The motor room in a robot's elbow has a service opening, closed by a cast cover with an 11.5 mm thick flange. It needs a seal that survives reopening.

Datum: the elbow axis. The opening is a taut outline round six circles of 35 mm radius at (5, −42), (5, 45), (−128, 55), (−148, 22), (−136, −30), (−100, −68). The cover's flange reaches 16.9 mm outside that line.

M6 screws: (48, 0), (30, 80), (−55, 93), (−150, 93), (−191, 20), (−170, −58), (−100, −112), (28, −79). Tightened, the flange stands 0.8 mm off the housing.

Purge air inside, up to 20 mbar over the booth; paint mist and water outside, IP67. Make 400 a year.

Both faces are milled flat, so sheet rubber is enough: 1 mm NBR, compressed to 0.8 mm by the cover. Cutting follows this irregular outline without a mould.

The inner edge lies on the opening's own line. Motor cables are pulled past here, and no loose rubber stands in their way. The outer edge runs 14.5 mm further out, 2.4 mm inside the cover's flange, because rubber keeps its volume: squeezed from 1 to 0.8 mm, the 14.5 mm band spreads to 18.1 mm, about 1.8 mm on each side. Tightened, the outer edge reaches 16.3 mm, still under the flange. A 16.5 mm band would spread to 20.6 mm, about 2 mm on each side, and stand over 1.5 mm out of the joint, where it would show and catch paint.

The screws stand about 8 mm outside the opening, a little beyond the middle of the band. Their 6.6 mm holes leave nearly 5 mm of rubber inside, which is the real seal, and 2 to 3 mm outside.

Seven screw gaps are 80 to 95 mm. The eighth, between (−100, −112) and (28, −79), is 132 mm and relies on the thick flange to keep up the pressure. The leak test should look there first.

The model, in build123d:

```python
"""Elbow gasket."""

import math
from build123d import *

CLEAR = {3: 3.4, 4: 4.5, 5: 5.5, 6: 6.6, 8: 9, 10: 11, 12: 13.5, 16: 18.5}
GASKET = 1


def polar(radius, angle, x=0, y=0):
    return (x + radius * math.cos(math.radians(angle)), y + radius * math.sin(math.radians(angle)))


def grown(outline, by):
    return [(u, v, r + by) for u, v, r in outline]


ELBOW_HATCH = [(5, -42, 35), (5, 45, 35), (-128, 55, 35), (-148, 22, 35), (-136, -30, 35), (-100, -68, 35)]
HATCH_SCREWS = [(48, 0), (30, 80), (-55, 93), (-150, 93), (-191, 20), (-170, -58), (-100, -112), (28, -79)]


def band(outline):
    """The face inside a band drawn counter-clockwise round circles; a negative radius is an inside corner."""
    if len(outline) == 1:
        return Face(Wire.make_circle(outline[0][2], Plane(origin=(*outline[0][:2], 0))))
    runs = []
    for (u, v, r), (p, q, s) in zip(outline, [*outline[1:], outline[0]]):
        out = math.degrees(math.atan2(q - v, p - u) - math.acos((r - s) / math.hypot(p - u, q - v)))
        runs.append((out, polar(r, out, u, v), polar(s, out, p, q)))
    edges = []
    for (u, v, r), (before, _, a), (after, b, c) in zip(outline, [runs[-1], *runs], runs):
        swept = (after - before) % 360 if r > 0 else -((before - after) % 360)
        edges += [Edge.make_three_point_arc(a, polar(r, before + swept / 2, u, v), b), Edge.make_line(b, c)]
    return Face(Wire(edges))


def flat_piece(face, thickness, *hole_sets, window=None):
    """A piece cut from sheet, on z = 0."""
    with BuildPart() as sheet:
        extrude(face, thickness, dir=(0, 0, 1))
        if window:
            extrude(window, thickness, dir=(0, 0, 1), mode=Mode.SUBTRACT)
        for diameter, points in hole_sets:
            with Locations(*points):
                Hole(diameter / 2)
    return sheet.part


# The outer edge leaves the squeezed rubber room to spread under the cover's flange
result = flat_piece(band(grown(ELBOW_HATCH, 14.5)), GASKET, (CLEAR[6], HATCH_SCREWS), window=band(ELBOW_HATCH))
```
